In a robot's shoulder, 100 a year, this fixed piece keeps a position sensor and a flat cable, 1.4 × 5.6 mm, off the greased worm gear, and gives the cable a core to coil round in about four turns while the joint swings 130°. Outward from the joint's middle plane, the gear's magnet ends at 9 mm, the housing has a ledge at 9.5 in a 113 mm bore, a fixed ring covers that bore's edge at 27, a turning hub (104 mm across, bore 44) starts at 21.95 and floats ±0.8, and the cable leaves on a turning face at 43.05. The worm, 33.8 mm across, has its axis 63 mm from the joint's; opposite it a 36 mm wide pocket reaches out 60.2 mm for the sensor board and its two M2 screws, which stand 13 mm apart and 56.8 mm out, and the cable and a 2 mm sensor lead enter by a 12.5 mm hole at the foot, 16 mm from the middle plane and 11 mm from the joint's axis toward the worm.

The sensor reads the magnet through this piece, so its floor is only 1 mm thick and clears the magnet by 0.5 mm. It is a tray of printed ASA, built on that floor.

A 1.2 mm rim rises to 0.15 mm under the fixed ring, which keeps the tray down. Toward the worm the tray is cut straight, 1 mm short of the thread as seen along the joint's axis; the true gap is 3.4 mm, for the floor lies well outside the worm's middle. A wall 10.2 mm high closes that side as far as the hub reaches, and keeps 0.45 mm from the hub at full float. Past the hub's edge, a wall of that height alone would leave a window of about 6 × 6 mm at each end under the fixed ring, where grease could get in. So the wall's last 4.5 mm at each end rise to the rim's height, 16.35 mm above the floor; they still clear the hub's edge by 0.6 mm.

The core is a 32 mm tube with a 1.6 mm wall. The cable's middle can never bend tighter than 16.7 mm, 12 times its thickness, and 6 mm is left round the tube in the hub's bore, so that the coil, 1.4 mm thick, can open by 4.6 mm. The tube ends 5.6 mm past the turning face, the cable's own width.

Two printed cleats snap over cable and lead, and a lobe fills the pocket, with holes for the board's screws.

The model, in CadQuery:

```python
"""Cable guard 50, as it lies in the joint: Y runs outward along the joint's axis from its middle plane, X toward the worm, and the foot lies toward -Z."""

import math
import cadquery as cq

END_PLAY = 0.05  # on each face of a slide ring that locates its hub
END_FLOAT = 0.75  # off each face of the far ring where a fork ties both hubs: that ring takes radial load only, and its hub floats
PRINT_PLAY = 0.3
CLEAR = {2: 2.2}
RING_THICK, RING_PROUD = 6, 1  # slide ring; only its inner land stands proud and runs
MAGNET_THICK, SENSOR_GAP = 2, 0.5
GUARD_FLOOR, GUARD_WALL, GUARD_GAP, MANDREL_WALL = 1, 1.2, 0.5, 1.6  # the guard between gears and cables
GUARD_END = 4.5  # so much of the wall toward the worm rises to the rim's height at each end, past the hub's edge
SENSOR_POCKET, SENSOR_POCKET_CORNER = 36, 10

half = 32  # housing: half its thickness
disc_thick = 10
module, teeth, centres, face = 2, 48, 63, 14
guard = 113  # the far side of the chamber, where the cables lie
hub_thick = 5
wheel_boss = 88
magnet = 94  # outside of the ring magnet, which passes the worm's tips like the roots of the teeth
cartridge = 32
way = (11, 16, 12.5)  # cable hole in the foot, which the plugs pass: x, y, diameter
coil = 18  # radius of the bus's coil in the far hub

ENCODER_OUT = 14.1
ENCODER_THICK = 1
ENCODER_HOLES = [(-6.5, 11.3), (6.5, 11.3)]
ENCODER_SCREW = 2
CORE = 1.4
ENCODER_CABLE = 2
BUS_THICK = CORE
BUS_WIDE = 4 * CORE
COIL_PLAY = 1.3
CABLE_ASIDE = 2.3
CLEAT_LENGTH, CLEAT_MOUTH, CLEAT_PINCH = 5, 0.75, 0.1  # cables snap into printed cleats, which pinch them; the mouth in thicknesses
SENSOR_WIDE = 2.9
SENSOR_AT = (4.2, 2.9, 90)  # on its board: x, y, turn
CABLE_RISE = ENCODER_THICK + SENSOR_WIDE / 2  # above a guard's floor
TO_FAR = cq.Vector(0, 1, 0)

helix = round(math.degrees(math.atan(module / (2 * centres - module * teeth))), 1)
wheel_d = module * teeth / math.cos(math.radians(helix))
worm_d = 2 * centres - wheel_d
worm_tip = worm_d + 2 * module
sensor = (magnet + wheel_boss) / 4  # radius at which the encoder chip sits

# distances from the middle plane
ring_at = half + RING_PROUD - RING_THICK
hub_at = ring_at - END_PLAY - hub_thick
disc_at = half + RING_PROUD + END_PLAY
link_at = disc_at + disc_thick
magnet_at = face / 2 + MAGNET_THICK
ledge_at = magnet_at + SENSOR_GAP
floor_at = ledge_at + GUARD_FLOOR
cable_at = floor_at + CABLE_RISE
bus_at = floor_at + BUS_WIDE / 2  # the bus stands on its edge, on the guard and on the far disc


def tangent(radius, point, side):
    """Where a line from the point touches the circle about the origin."""
    turn = math.atan2(point[1], point[0]) + side * math.acos(radius / math.hypot(*point))
    return radius * math.cos(turn), radius * math.sin(turn)


def cleat(d, wide, at, along, rise):
    """Two springy walls with lips, round a cable d thick whose middle lies so far above a guard's floor."""
    plane = cq.Plane(at - along * (CLEAT_LENGTH / 2), TO_FAR.cross(along), along)
    top = (wide + d) / 2
    channel = cq.Sketch().rect(d - CLEAT_PINCH, wide).vertices().fillet(0.4 * d)
    return (
        cq.Workplane(plane)
        .center(0, (top - rise) / 2)
        .rect(d + 2 * GUARD_WALL, rise + top)
        .extrude(CLEAT_LENGTH)
        .cut(cq.Workplane(plane).placeSketch(channel).extrude(CLEAT_LENGTH))
        .cut(cq.Workplane(plane).center(0, top).rect(CLEAT_MOUTH * d, wide + d).extrude(CLEAT_LENGTH))
    )


def lead_path():
    """Corners (x, z) of the encoder's lead on the guard, from its plug toward the way."""
    return [(-sensor - SENSOR_AT[1], -SENSOR_POCKET / 2 + ENCODER_CABLE), (way[0] - CABLE_ASIDE, 7 - guard / 2)]


def bus_path():
    """Corners (x, z) of the bus on the guard, from the way to its coil."""
    corner = (way[0] + CABLE_ASIDE, 7 - guard / 2)
    return [corner, tangent(coil, corner, -1)]


r, flat, mandrel = (guard - PRINT_PLAY) / 2, centres - max(worm_tip, cartridge) / 2 - 1, coil - BUS_THICK / 2 - COIL_PLAY
corner = math.sqrt(r * r - flat * flat)
ledge = cq.Workplane("XZ", origin=(0, ledge_at, 0))
floor = cq.Workplane("XZ", origin=(0, floor_at, 0))

# floor, with a tongue that fills the sensor's pocket
play = PRINT_PLAY / 2
reach = sensor + ENCODER_OUT + 0.6 - play
sensor_pocket = (
    ledge.center(-reach / 2, 0)
    .rect(reach, SENSOR_POCKET - 2 * play)
    .extrude(-GUARD_FLOOR)
    .edges("|Y and <X")
    .fillet(SENSOR_POCKET_CORNER - play)
)
sensor_holes = [(-sensor - out, across) for across, out in ENCODER_HOLES]
part = (
    ledge.circle(r)
    .extrude(-GUARD_FLOOR)
    .union(sensor_pocket)
    .cut(ledge.pushPoints(sensor_holes).circle(CLEAR[ENCODER_SCREW] / 2).extrude(-GUARD_FLOOR))
)

# rim, open toward the worm, at the sensor and at the way
rim_height = ring_at - PRINT_PLAY / 2 - floor_at
rim = floor.circle(r).circle(r - GUARD_WALL).extrude(-rim_height)
for x, z in ((flat - GUARD_GAP, corner), (-math.sqrt((r - GUARD_WALL) ** 2 - SENSOR_POCKET**2 / 4), SENSOR_POCKET / 2)):
    rim = rim.cut(floor.polyline([(0, 0), (2 * x, -2 * z), (2 * x, 2 * z)]).close().extrude(-rim_height))
rim = rim.cut(floor.center(way[0], -r).rect(way[2], r).extrude(-rim_height))

# wall toward the worm, with its raised ends
ends = (
    floor.pushPoints([(flat, side * (corner - (GUARD_GAP + GUARD_END) / 2)) for side in (1, -1)])
    .rect(2 * GUARD_WALL, GUARD_END)
    .extrude(-rim_height)
)
wall = (
    floor.center(flat, 0)
    .rect(2 * GUARD_WALL, 2 * corner - GUARD_GAP)
    .extrude(-(hub_at - END_FLOAT - GUARD_GAP - floor_at))
)
beyond = cq.Workplane("XY").box(guard, 2 * half, guard, centered=(False, True, True)).translate((flat, 0, 0))
part = part.union(rim).union(wall).union(ends).cut(beyond)

# mandrel for the bus's coil
part = part.union(floor.circle(mandrel).circle(mandrel - MANDREL_WALL).extrude(-(link_at + BUS_WIDE - floor_at)))

runs = [
    (ENCODER_CABLE, ENCODER_CABLE, cable_at, lead_path()),
    (BUS_THICK, BUS_WIDE, bus_at, bus_path()),
]
for d, wide, y, corners in runs:
    a, b = (cq.Vector(x, y, z) for x, z in corners)
    part = part.union(cleat(d, wide, a + (b - a) * 0.4, (b - a).normalized(), y - floor_at))

result = part
```
